- Body of a linear actuator: it spaces the two end blocks and stops the ball nut from turning.
- Datum: the floor of the lower block's pocket. Both pockets are 70.5 mm square with 4.5 mm corner radii.
- At 427 mm a round flange, flat over 68 mm, clamps the upper end. Four tie rods press with 20 kN in all.
- A plastic block 61.4 mm square, with 8 mm corners, slides inside between 49 and 399 mm and passes on up to 7.2 N·m.
- The nut's grease nipple, 7 mm across, faces one side at 30 mm when the actuator is shortest, and must be reachable.
- Air has to pass in and out as the rod moves.
- Indoors, under a cover; 120 a year.

A square bore resists the nut's torque without a key or rail, so the part can be a length of extruded tube, 70 mm square with 4 mm walls. Its 62 mm inside gives the block 0.3 mm a side, and its 5 mm corners clear those of the pockets.

Clamping is the main load. Over the full section 20 kN makes 19 MPa. At the top, though, the round flange touches only the middle of each side, about 225 mm² in all, and the pressure there is 89 MPa. 6063-T6 carries that.

Sawn to 427 mm, the tube sets the distance between the clamped faces, so its ends must be square. One 10 mm hole, 30 mm up, serves twice: it lets the air breathe and lets a grease gun reach the nipple. Anodising gives the block a hard surface to slide on.

The part in CadQuery (millimetres):

```python
"""Outer tube."""

import cadquery as cq

FOOT_Z = 37
FOOT_T = 28
SPACER_L = 180
MOTOR_Z = FOOT_Z + FOOT_T + SPACER_L
PLATE_T = 15
HOUSING_Z = MOTOR_Z + PLATE_T
HOUSING_L = 90
CAP_Z = HOUSING_Z + HOUSING_L
CAP_T = 20
CAP_POCKET = 5
BARREL = 70
BARREL_WALL = 4
BARREL_R = 5
VENT_D = 10
VENT_Z = 30
HEAD_Z = 772
HEAD_POCKET = 24
GUIDE_FLANGE = 4
GUIDE_Z = HEAD_Z + HEAD_POCKET
BARREL_Z, BARREL_TOP = CAP_Z + CAP_T - CAP_POCKET, GUIDE_Z - GUIDE_FLANGE


def slab(width, length, z0, z1, radius):
    return (
        cq.Workplane("XY", origin=(0, 0, z0))
        .box(width, length, z1 - z0, centered=(True, True, False))
        .edges("|Z")
        .fillet(radius)
    )


tube = slab(BARREL, BARREL, 0, BARREL_TOP - BARREL_Z, BARREL_R)
tube = tube.cut(
    slab(BARREL - 2 * BARREL_WALL, BARREL - 2 * BARREL_WALL, 0, BARREL_TOP - BARREL_Z, BARREL_R - BARREL_WALL)
)

# vent, and the way to the nut's grease nipple when the leg is shortest
vent = cq.Workplane("YZ", origin=(BARREL / 2, 0, VENT_Z)).circle(VENT_D / 2).extrude(-BARREL_WALL)
tube = tube.cut(vent)

result = tube
```
